On top of a humanoid's chest, one part has to carry the neck, hold the collar and take the hooks when the 35 kg robot hangs from a gantry. Origin: the neck's axis on the chest frame's roof; x sideways, y back.

- The roof is flat out to about x = ±36. It has M3 threads at x = ±20, y = -20 and 24, and a Ø16 cable hole in the middle.
- The neck is a Ø30 post with four M4 threads on Ø22, at 45°, in its lower end, and a Ø14 bore for cables.
- The collar is held by M6 screws at x = ±58, y = 4. Lifting eyes replace them for hanging.
- If the robot stumbles in the sling, one eye may catch 1,030 N.
- Two flat antennas, 12 × 12 mm, are glued on top at x = ±30, y = 4.
- Nothing may stand out under the part where it lies on the roof.

3,000 a year.

The eyes sit 22 mm beyond the roof's edge, so this is a beam with a thread at each end. Mild steel S235 lets the M6 threads go straight into a 5 mm plate, where aluminium would want inserts or more depth.

One eye at 1,030 N lifts the plate against the roof's screws at x = 20, and bends it there with 1,030 × 38 = 39,100 N mm. Less the two screw holes, the plate is about 53 mm wide, so the stress is 39,100 / (53 × 5² / 6) = 177 MPa, under the yield of 235. Toward the ends the moment falls, so the outline tapers to a 9 mm radius round each thread and saves weight.

The neck's four screws come from below and are countersunk, so the plate lies flat on the roof. A Ø14 hole continues the neck's cable bore. The Ø8.96 countersinks reach in to 11 - 4.48 = 6.52 mm from the axis, so with a plain edge they would break 0.5 mm into this hole and leave sharp points beside the cables. The hole's lower edge therefore has a 1 mm chamfer, cut after countersinking. Where it ends, 1 mm up, the countersinks reach in only to 7.52 mm, so the edge that the cables can touch is whole. On the underside the chamfer opens to Ø16, like the roof's hole, which sets the points back to that hole's rim. The edges left between chamfer and countersinks lie at least 0.26 mm behind the hole's wall, and are deburred. The blank is cut by laser; the screw holes are drilled and tapped in a jig.

The model, in OpenSCAD:

```openscad
// Shoulder plate. It carries the neck, the collar and both antennas, and the robot hangs by its ends.

$fn = 96;

CLEARANCE_3 = 3.4;
CLEARANCE_4 = 4.5;
SUNK_HEAD_4 = 8.96;  // ISO 10642

ROOF_SCREWS = [for (x = [-20, 20], y = [-20, 24]) [x, y]];
ROOF_PLATE = [[58, 4, 9], [22, 25, 7], [-22, 25, 7], [-58, 4, 9], [-22, -21, 7], [22, -21, 7]];  // x, y, r
ROOF_T = 5;
NECK_HOLE = 14;
COLLAR_SCREW = 6;  // on a gantry, two long-shank eyes take the place of the collar's screws
COLLAR_STUDS = [for (x = [-58, 58]) [x, 4]];
NECK_SCREWS = [for (a = [45:90:315]) 11 * [cos(a), sin(a)]];
NECK_HOLE_CHAMFER = 1;  // on the lower edge, into which the neck screws' countersinks break

// The outline that runs round circles (x, y, r).
module belt(circles) {
    hull()
        for (c = circles)
            translate([c[0], c[1]]) circle(r = c[2]);
}

// A hole through the plate.
module drilled(d) {
    translate([0, 0, -1]) cylinder(h = ROOF_T + 2, d = d);
}

// A 90 degree cone that opens to diameter d at the lower face.
module countersink(d) {
    translate([0, 0, -1]) cylinder(h = d / 2 + 1, r1 = d / 2 + 1, r2 = 0);
}

module neck_hole() {
    r = NECK_HOLE / 2;
    drilled(NECK_HOLE);
    // the cutter runs 1 mm past the chamfer at both ends
    translate([0, 0, -1])
        cylinder(h = NECK_HOLE_CHAMFER + 2, r1 = r + NECK_HOLE_CHAMFER + 1, r2 = r - 1);
}

module roof_plate_features() {
    for (s = NECK_SCREWS)
        translate(s) {
            drilled(CLEARANCE_4);
            countersink(SUNK_HEAD_4);
        }
    for (s = ROOF_SCREWS)
        translate(s) drilled(CLEARANCE_3);
    for (s = COLLAR_STUDS)
        translate(s) drilled(COLLAR_SCREW);
}

difference() {
    linear_extrude(ROOF_T) belt(ROOF_PLATE);
    neck_hole();
    roof_plate_features();
}
```
